Students handle this survey boat, so the front of each ducted underwater drive must keep out the standard 12 mm test finger, pushed with 10 N, and must shed weed while the boat moves at 1 m/s. The guard sits on the flat 42 mm front face of the motor's body, held by two M3 x 35 screws 14 mm to either side of the axis that need 30 mm of their length behind that face; the duct's lip, 79 mm inside and 90 mm outside, lies 26 mm behind the same face, and between them stand an upright 14 mm strut, centred 9 mm behind the face, and two 4 mm vanes 120 degrees to either side of it. It stays in fresh or brackish water, and 200 are needed a year.

A cone with fifteen thin swept ribs would need a complicated mould, so it is printed in PA12 powder.

The nose continues the 42 mm body for a short way and closes over 26 mm. From it, ribs 2.5 mm thick run back and outward at about 41 degrees and end half a millimetre ahead of the duct's lip, so weed slides out past it. They stand every 20 degrees, except where strut and vanes already fill the place. At the duct's bore the gap is 2 × 39.5 × sin 10° − 2.5 = 11.2 mm, less than the finger.

One rib alone is too weak. Its root is about 4.1 by 2.5 mm, and 10 N sideways at the tip, 32 mm away, gives about 75 MPa, more than PA12 bears. Three arcs of 3 mm square section therefore tie the tips in groups of five, which share the push.

The screw heads sink into 6.5 mm bores with 5 mm of material under them.

The part in build123d (millimetres):

```python
"""Weed guard. Nose cone with swept ribs that shed weed past the duct's lip and keep fingers out.

X runs aft along the drive's axis and Z up; the front face of the motor's body lies at X = -60.
"""

from build123d import *

HUB_D = 42
RIB_PITCH = 20
DUCT_D = 90
DUCT_LIP = -34
VANE_ANGLES = (210, 330)
NACELLE_FRONT = -60
BASE_SCREW_Y = 14
SIDES = (-1, 1)  # port, starboard
UP = (0, 0, 1)
AFT = (1, 0, 0)
STARBOARD = (0, 1, 0)
TOP = (Align.CENTER, Align.CENTER, Align.MAX)


def at(x, y, z, way=UP, across=None):
    """A place whose Z points along way."""
    return Location(Plane((x, y, z), x_dir=across or (AFT if abs(way[0]) < 0.5 else STARBOARD), z_dir=way))


def bores(places, d, depth):
    """Holes that go down from each place's own Z."""
    with Locations(*places):
        Cylinder(d / 2, depth, align=TOP, mode=Mode.SUBTRACT)


def outline(points, plane=Plane.XY):
    """A polygon of (u, v) or (u, v, corner radius)."""
    with BuildSketch(plane, mode=Mode.PRIVATE) as sketch:
        Polygon(*[p[:2] for p in points], align=None)
        for u, v, radius in (p for p in points if len(p) == 3):
            fillet(sketch.vertices().sort_by_distance((u, v, 0))[0], radius)
    return sketch.sketch


hub, reach = HUB_D / 2, DUCT_D / 2
with BuildPart() as guard:
    revolve(outline([(NACELLE_FRONT, 0), (NACELLE_FRONT, hub), (NACELLE_FRONT - 10, hub, 20), (NACELLE_FRONT - 26, 5, 8), (NACELLE_FRONT - 26, 0)]), Axis.X)
    for turn in sorted(set(range(10, 360, RIB_PITCH)) - {90, *VANE_ANGLES}):
        extrude(outline([(NACELLE_FRONT - 22, hub - 12), (NACELLE_FRONT - 2, hub - 12), (NACELLE_FRONT - 1, hub + 1), (DUCT_LIP - 0.5, reach - 4), (DUCT_LIP - 0.5, reach), (DUCT_LIP - 7, reach)],
                        Plane.XY.rotated((turn, 0, 0))), 1.25, both=True)
    for arm in (90, *VANE_ANGLES):  # an arc ties the ribs' tips from each arm to the next
        revolve(outline([(DUCT_LIP - u, reach - v) for u, v in ((1, 0.5), (1, 3.5), (4, 3.5), (4, 0.5))], Plane.XY.rotated((arm + RIB_PITCH, 0, 0))), Axis.X, 120 - 2 * RIB_PITCH)
    bores([at(NACELLE_FRONT, side * BASE_SCREW_Y, 0, AFT) for side in SIDES], 3.4, 6)
    bores([at(NACELLE_FRONT - 5, side * BASE_SCREW_Y, 0, AFT) for side in SIDES], 6.5, 25)

result = guard.part
```
